Two shaft ends in a rod cylinder each need a washer under an M8 cap screw with a 13 mm head. One design should serve both, 800 a year.

- Place 1, the tip of the screw: it keeps a plastic guide on a 20 mm journal. The guide's end face has air grooves that start at a diameter of 30 mm and must stay open. A tube of 35 mm bore surrounds it.
- Place 2, the gearhead's shaft: it holds a pulley with a 22 mm bore against a shoulder. The seat lies at the bottom of a 30 mm recess, and the shaft ends 1 mm below it, so the washer spans the bore.
- The belt's torque goes through a key. The washer only holds the parts axially.

The common M8 washer, 16 mm across, is too small to cover a 22 mm bore; this one is turned from C45 bar and blackened.

The outside diameter has to suit both ends. It must fit a 30 mm recess at the pulley and stay inside the 30 mm circle where the guide's air grooves begin. At 28 mm it clears both by 1 mm all round. It still overlaps the pulley's bore by 3 mm and the guide's by 4 mm.

The hole is 9 mm for the M8 screw, which with its 0.3 mm chamfer leaves 1.7 mm of bearing under the 13 mm head. At the pulley the washer bridges the bore from screw head to rim, so it has to be stiff; it is 3 mm thick. That does not stand the 25 N·m usual for an M8 screw: its 16 kN or so would dish the washer, which in C45 with a yield point of 305 MPa gives way at about 8 kN. The pulley's screw is therefore tightened to only 3 N·m, with threadlocker. This clamps with about 1.9 kN and puts some 200 MPa on the edge of the washer's hole; it is enough, as the key takes the torque.

The edges have 0.3 mm chamfers on both sides, so it fits either way round.

CAD program (CadQuery, mm):

```python
"""End washer."""

import cadquery as cq

END_WASHER_L = 3
OUTSIDE_D = 28
BORE_D = 9
EDGE = 0.3

result = (
    cq.Workplane("XY")
    .circle(OUTSIDE_D / 2)
    .circle(BORE_D / 2)
    .extrude(END_WASHER_L)
    .edges("%CIRCLE")
    .chamfer(EDGE)
)
```
